- Holds one end of a scrubbing roller that turns at 1,000 rpm in spray and hair. 4,000 a year, two per robot.
- Takes two sealed ball bearings, 10 × 26 × 8 mm, side by side.
- Mounts from outside on a 3 mm stainless steel plate with a 32.3 mm hole and three M3 threads on a 41 mm circle.
- Datum: the plate's outer face. The outer bearing's outer side lies 3 mm outside it; the other bearing follows inward.
- The shaft carries a disc of 24.6 mm just inside the inner bearing, which should run in a close bore to keep dirt out. The roller's end is at least 18 mm inside the datum.
- Load: up to 280 N radially on the outer bearing from a belt. The roller may push outward but must not come out.

Both bearings must share one axis, square to the plate. I turn the housing from aluminium bar and cut the seat in the same set-up as the outside spigot and the flange's inner face, which sets the axis square. Aluminium doesn't rust in the spray, but left bare it corrodes where it sits wet against the stainless plate. The housing must therefore be anodised, with the seat masked so that it keeps its size.

The seat is 25.99 mm, a light press fit, so the outer rings can't creep. The spigot is 32 mm, which leaves a 3 mm wall and finds the plate's hole with 0.3 mm of play.

At the outer end a lip 1.5 mm thick closes the bore to 21 mm. It stops the bearings, and the roller with them, from moving outward. They go in from the inside.

The housing is 20.5 mm long: the lip, 16 mm of bearings and 3 mm more. In that last stretch the shaft's disc turns with 0.7 mm around it, a narrow gap for hair and water. The flange is 49 mm across and 4.5 mm thick, with three holes drilled in a jig.

CAD program (CadQuery, mm):

```python
"""Bearing housing. Seats two bearings 6000; z = 0 is its inner end. Its lip keeps them, and the roller, from moving outward."""

import cadquery as cq

CLEAR = {3: 3.4, 4: 4.5, 5: 5.5, 6: 6.6}  # clearance holes by thread
HOUSING_SEAT_D = 25.99
HOUSING_D, HOUSING_FLANGE, HOUSING_L, HOUSING_LIP, HOUSING_PCD, HOUSING_RIM, HOUSING_BORE = 32, 49, 20.5, 1.5, 41, 4.5, 21


def turned(outline):
    """A solid of revolution about z through (diameter, z)."""
    return cq.Workplane("XZ").polyline([(d / 2, z) for d, z in outline]).close().revolve(360, (0, 0), (0, 1))


rim, lip = HOUSING_L - HOUSING_RIM, HOUSING_L - HOUSING_LIP
housing = (
    turned([(HOUSING_SEAT_D, 0.5), (HOUSING_SEAT_D + 1, 0), (HOUSING_D - 1, 0), (HOUSING_D, 0.5), (HOUSING_D, rim), (HOUSING_FLANGE, rim), (HOUSING_FLANGE, HOUSING_L - 0.5),
            (HOUSING_FLANGE - 1, HOUSING_L), (HOUSING_BORE, HOUSING_L), (HOUSING_BORE, lip), (HOUSING_SEAT_D, lip)])
    .faces(">Z")
    .workplane(origin=(0, 0, HOUSING_L))
    .polarArray(HOUSING_PCD / 2, 90, 360, 3)
    .hole(CLEAR[3])
)

result = housing
```
